A removable post for a swing-out jack needs a firm seat in a base frame. The frame member is 6061 box tube, 40 mm wide and 20 mm deep, with a 25 mm hole through both walls. Right under this hole a 20 mm square strut, leaning at 45°, is welded to the member's lower face. Measured from its top face, the post stands from 20 mm below upward. Its foot is 19.96 mm in diameter for 31 mm, and a level 4 mm pin crosses it 10 mm below the face. The post is of a hard alloy that loses its strength if welded. It brings a bending moment of 67 N·m and an upward pull of 304 N. Four seats are needed a year, for indoor use.

Since the post must not be welded, this boss takes the heat in its place. It is turned from 6061, which welds to the tube. The 24.9 mm spigot passes through both walls and can be welded at each, while a 30 mm rim stands on the top face and leaves 5 mm of tube on either side for the bead. The lower seam is made and dressed flush before the strut goes on, which covers part of it.

The boss rises 10 mm above the tube and tapers to 23 mm. With the 20 mm spigot this makes a seat 30 mm long, just short of the post's 31 mm foot. The moment becomes a couple of about 67,000 / 20 = 3.35 kN. Spread over half the seat, 15 × 20 mm, that is 11 MPa on average, and about twice that at the seat's ends.

The 20 mm bore is reamed after all welding, the strut's too, which would distort it. This is done from above with a machine reamer of short lead, as the strut's walls stand in the way below. The pin hole is drilled then too, through tube and boss in one pass. The pin carries the upward pull.

The model, in CadQuery:

```python
"""Post boss. The spigot lies under z = 0, in the cross member."""

import cadquery as cq

SQUARE = 20  # depth of the frame member
LEAD_IN = 0.5
ROLL_PIN = 4
COLLAR_SPIGOT = 24.9
STUB_D = 20
BOSS_D, BOSS_TOP_D, BOSS_H, BOSS_RIM = 30, 23, 10, 3  # it stands on the cross member and takes the weld, so that the post stays hard


def turned(*outline):
    """A solid about Z from its half section, given as (diameter, z)."""
    return (
        cq.Workplane("XZ")
        .polyline([(d / 2, z) for d, z in outline])
        .close()
        .revolve(360, (0, 0, 0), (0, 1, 0))
    )


boss = turned(
    (STUB_D, -SQUARE),
    (COLLAR_SPIGOT - 2 * LEAD_IN, -SQUARE),
    (COLLAR_SPIGOT, LEAD_IN - SQUARE),
    (COLLAR_SPIGOT, 0),
    (BOSS_D, 0),
    (BOSS_D, BOSS_RIM),
    (BOSS_TOP_D, BOSS_H),
    (STUB_D, BOSS_H),
)
pin_hole = (
    cq.Workplane("YZ")
    .center(0, -SQUARE / 2)
    .circle(ROLL_PIN / 2)
    .extrude(BOSS_D, both=True)
)

result = boss.cut(pin_hole)
```
